- Inner spar of a propeller blade for a tilting aircraft rotor. It ties the blade's skins to a metal root shank.
- Datum: rotor axis for radii; the blade's pitch axis.
- Shank: 48 mm thick to radius 228, then tapering to 20 mm at radius 380.
- Two hardened pins, 10 × 90 mm, cross the shank at radii 255 and 315, parallel to the root's chord.
- Space between the skins: 53 mm deep at radius 270, 37 at 350, 26 at 450, 16 at 700 and 9 at 1,000. Foam fills what the spar leaves free.
- The blade outside the shank weighs about 3 kg, centred near radius 680. At 1,300 rpm it pulls with about 38 kN.
- Five blades on each of two rotors per aircraft: 500 a year.

With 38 kN trying to throw the blade off, glue on a smooth taper isn't enough. I press the spar in bakelite directly round the shank and its cross pins, so the pins lock it. If its cuff took the whole pull, the pins would press on it with about 38,000/530 mm² = 72 MPa. The pins' ends stick out beyond it to share load with the skin.

The cuff is at least 9 mm thick fore and aft of the shank, and thinner above and below, where the skins lie close. Its sides slope by 30°, which lets the mould open and spreads the material toward upper and lower skin.

Past the shank's tip only a web is needed to hold the skins apart. It is 5 mm thick at mid-height, thins toward both edges for draft, and runs to radius 1,100, where little depth is left. At 500 a year a closed mould pays. The cuff's strength in tension remains to be tested.

The part in FreeCAD (millimetres):

```python
"""Right-hand blade spar."""

import math
import FreeCAD as App
import Part
from FreeCAD import Vector

RIDGE = math.tan(math.radians(1))  # draft of 1 degree at the root end
CREST = 0.4
BLADE = ((214, 150, 76, 30, 0, 0), (270, 205, 60, 30, 0, 0), (350, 240, 44, 29, 0, 0), (450, 242, 33, 27, 0, 0), (700, 208, 23, 21, 0, 0),
         (1000, 168, 16, 15, 0, 0), (1300, 130, 12, 11, 0, 0), (1420, 114, 10, 10, 4, 2), (1485, 84, 8, 9, 36, 12), (1525, 36, 5, 9, 84, 26))
BLADE_SET = 20
BLADE_SKIN = 3.5
BLADE_CORE = (222, 1290)
BLADE_CAMBER, BLADE_EDGE, CORE_EDGE, CORE_NOSE = 0.55, 0.8, 4, 8
BLADE_CUFF, BLADE_WEB, BLADE_WEB_END, ROOT_PINS, ROOT_PIN = 9, 4, 1100, (255, 315), (10, 90)  # the spar: a cuff pinned to the shank, then a web between the skins
EDGE = 0.6  # lead-in on turned edges


def between(a, b, t):
    return a + (b - a) * t


def steps(a, b, count):
    return [between(a, b, k / (count - 1)) for k in range(count)]


def outline(points):
    """A flat face with straight sides."""
    corners = [Vector(*p) for p in points]
    return Part.Face(Part.makePolygon(corners + corners[:1]))


def fair(rows):
    """A smooth curve through the rows that never overshoots them, as a function of their first column."""
    keys = [r[0] for r in rows]
    rates = [[(v - u) / (k1 - k0) for u, v in zip(a, b)] for a, b, k0, k1 in zip(rows, rows[1:], keys, keys[1:])]
    slopes = [rates[0], *([2 * p * q / (p + q) if p * q > 0 else 0 for p, q in zip(a, b)] for a, b in zip(rates, rates[1:])), rates[-1]]

    def row(key):
        k = min(max(sum(start <= key for start in keys) - 1, 0), len(rows) - 2)
        h = keys[k + 1] - keys[k]
        t = (key - keys[k]) / h
        return [(1 + 2 * t) * (1 - t) ** 2 * a + t * (1 - t) ** 2 * h * p + t * t * (3 - 2 * t) * b + t * t * (t - 1) * h * q
                for a, b, p, q in zip(rows[k], rows[k + 1], slopes[k], slopes[k + 1])]
    return row


def faceted(sections):
    """A solid of flat facets through polygons that have equally many corners."""
    facets = [facet for a, b in zip(sections, sections[1:]) for k in range(len(a)) for facet in ((a[k - 1], a[k], b[k]), (a[k - 1], b[k], b[k - 1]))]
    return Part.makeSolid(Part.Shell([outline(facet) for facet in (sections[0][::-1], *facets, sections[-1])]))


SHANK_TIP = 380
ROOT_PIN_ANGLE = BLADE[0][3] - BLADE_SET
SHANK = ((48, 135, 228), (48, 228, SHANK_TIP, 20))  # steps are (d, from, to[, d at the end])


def blade_stations(rows, span):
    """The rows within the span, and one more between each two."""
    radii = [r for a, b in zip(rows, rows[1:]) for r in (a[0], (a[0] + b[0]) / 2)]
    return list(map(fair(rows), (span[0], *(r for r in radii if span[0] + 5 < r < span[1] - 5), span[1])))


def blade_point(row, pitch_set, aft, high):
    r, chord, _, pitch, sweep, droop = row
    angle = math.radians(pitch - pitch_set)
    y = (CREST * chord - aft - sweep) * math.cos(angle)
    return r, y, y * math.tan(angle) + high - droop


def core_section(chord, thick):
    """The corners of a foam core, which ends bluntly fore and aft where it would get thin."""
    crest, start = CREST * chord, math.asin(CORE_EDGE / (thick - 2 * BLADE_SKIN))
    stop = (1 - (CORE_EDGE / 2 + BLADE_SKIN - BLADE_EDGE) / (thick / 2 - BLADE_EDGE)) ** (1 / 1.7)
    upper, lower = ([(crest - (crest - CORE_NOSE) * math.cos(a), (high - BLADE_SKIN) * math.sin(a)) for a in steps(start, math.pi / 2, 3)]
                    + [(between(crest, chord, q), BLADE_EDGE + (high - BLADE_EDGE) * (1 - q ** 1.7) - BLADE_SKIN) for q in (stop / 2, stop)]
                    for high in (thick * BLADE_CAMBER, thick * (1 - BLADE_CAMBER)))
    return upper[::-1] + [(u, -v) for u, v in lower]


def blade_body(rows, pitch_set, span):
    """The foam core of the blade."""
    return faceted([[blade_point(row, pitch_set, *p) for p in core_section(row[1], row[2])] for row in blade_stations(rows, span)])


def shank_room():
    """The shank and its cross pins."""
    along = Vector(1, 0, 0)
    d, start, end = SHANK[0]
    straight = Part.makeCylinder(d / 2, end - start, Vector(start, 0, 0), along)
    d, start, end, tip = SHANK[1]
    taper = Part.makeCone(d / 2, tip / 2, end - EDGE - start, Vector(start, 0, 0), along)
    lead_in = Part.makeCone(tip / 2, tip / 2 - EDGE, EDGE, Vector(end - EDGE, 0, 0), along)
    pins = [Part.makeCylinder(ROOT_PIN[0] / 2, ROOT_PIN[1], Vector(r, -ROOT_PIN[1] / 2, 0), Vector(0, 1, 0)) for r in ROOT_PINS]
    return straight.multiFuse([taper, lead_in, *pins])


def spar_room():
    """A cuff round the shank, its sides sloping by 30 degrees, then a web with draft; the cross pins lie along y."""
    d, start, end, tip = SHANK[-1]
    sizes = ((BLADE[0][0], d / 2 + BLADE_CUFF), (start, d / 2 + BLADE_CUFF), (end, tip / 2 + BLADE_CUFF), (end + 12, BLADE_WEB))
    cuff = faceted([[(x, a / math.cos(math.radians(30)), 0), (x, 0, 2 * a), (x, -a / math.cos(math.radians(30)), 0), (x, 0, -2 * a)] for x, a in sizes])
    half = [(BLADE_WEB / 2 - 0.5, -40), (BLADE_WEB / 2 + 0.5, 0), (BLADE_WEB / 2 - 0.5, 40)]
    root = end - BLADE_CUFF
    web = outline([(root, y, z) for y, z in (*half, *((-y, -z) for y, z in half))]).extrude(Vector(BLADE_WEB_END - root, 0, 0))
    return cuff.fuse(web).removeSplitter()


def blade_inside():
    """The room of spar and foam in the frame of the spar, with draft at the root."""
    root = BLADE_CORE[0] + 0.5
    draft = [(root, 0), (root + 100 * RIDGE, 100), (0, 100), (0, -100), (root + 100 * RIDGE, -100)]
    core = blade_body(BLADE, BLADE_SET, BLADE_CORE).rotated(Vector(0, 0, 0), Vector(1, 0, 0), -ROOT_PIN_ANGLE)
    return core.cut(outline([(x, -200, z) for x, z in draft]).extrude(Vector(0, 400, 0)))


def spar_body():
    return blade_inside().common(spar_room())


def make_blade_spar():
    return spar_body().cut(shank_room()).removeSplitter()


result = make_blade_spar()
Part.show(result)
```
